Three joints around a servo motor's cable sockets must keep out coolant to IP65, and one gasket should serve all three. The datum is the centre of the socket.

The joints:
- motor housing to a terminal box 46 mm square with 3 mm walls;
- that box to a socket flange 44 mm square;
- a flat pad with a 26 mm hole to the same kind of flange.

What it must respect:
- Four M3 screws stand on a 36 mm square in every joint. In the first two, metal feet 5.6 mm across surround them and hold the faces 0.85 mm apart. The feet stand on bosses in the box's corners, which reach 3.7 mm inward from each screw's centre.
- In the first joint a grommet reaches 19.7 mm from the centre to one side, and an earth screw's washer 19 mm to another. Neither may be covered.
- Coolant and oil; 9,000 a year.

Oil and coolant call for nitrile rubber, and a flat shape is cheapest die-cut from sheet. I take 1 mm sheet: the feet close it to 0.85 mm, a squeeze of 15%.

The outline is the box's, 46 mm square with 3 mm corners. The opening is 39.6 mm across, so its edge lies 19.8 mm from the centre and just clears the grommet. That leaves a band 3.2 mm wide. It seals over 3 mm between housing and box, and over 2 mm between the box and the smaller socket flange.

The opening's corners have a radius of 17 mm. This keeps rubber all round the screws, with 1.6 mm on the inner side of each hole. The holes are 5.8 mm, 0.1 mm clear of the feet all round. The seal is narrowest beside them: outside each hole 2.1 mm of rubber is pressed between housing and box, but only 1.1 mm under the socket flange. On the inner side the box's bosses press only 0.8 mm of the 1.6 mm. On the flat pad there are no feet, so there the screws must be tightened to a set torque.

CAD program (build123d, mm):

```python
"""Socket gasket."""

from build123d import *

pedestal_w = 46
foot_d = 5.6  # four bare feet at each end earth the pedestal and limit its gaskets' squeeze
socket_holes = 36
gasket_t = 1
socket_screws = [(a * socket_holes / 2, b * socket_holes / 2) for a in (-1, 1) for b in (-1, 1)]


def socket_gasket_outline():
    with BuildSketch() as sketch:
        RectangleRounded(pedestal_w, pedestal_w, 3)
        RectangleRounded(pedestal_w - 6.4, pedestal_w - 6.4, 17, mode=Mode.SUBTRACT)
        with Locations(*socket_screws):
            Circle(foot_d / 2 + 0.1, mode=Mode.SUBTRACT)
    return sketch.sketch


with BuildPart() as piece:
    extrude(socket_gasket_outline(), gasket_t, dir=(0, 0, 1))

result = piece.part
```
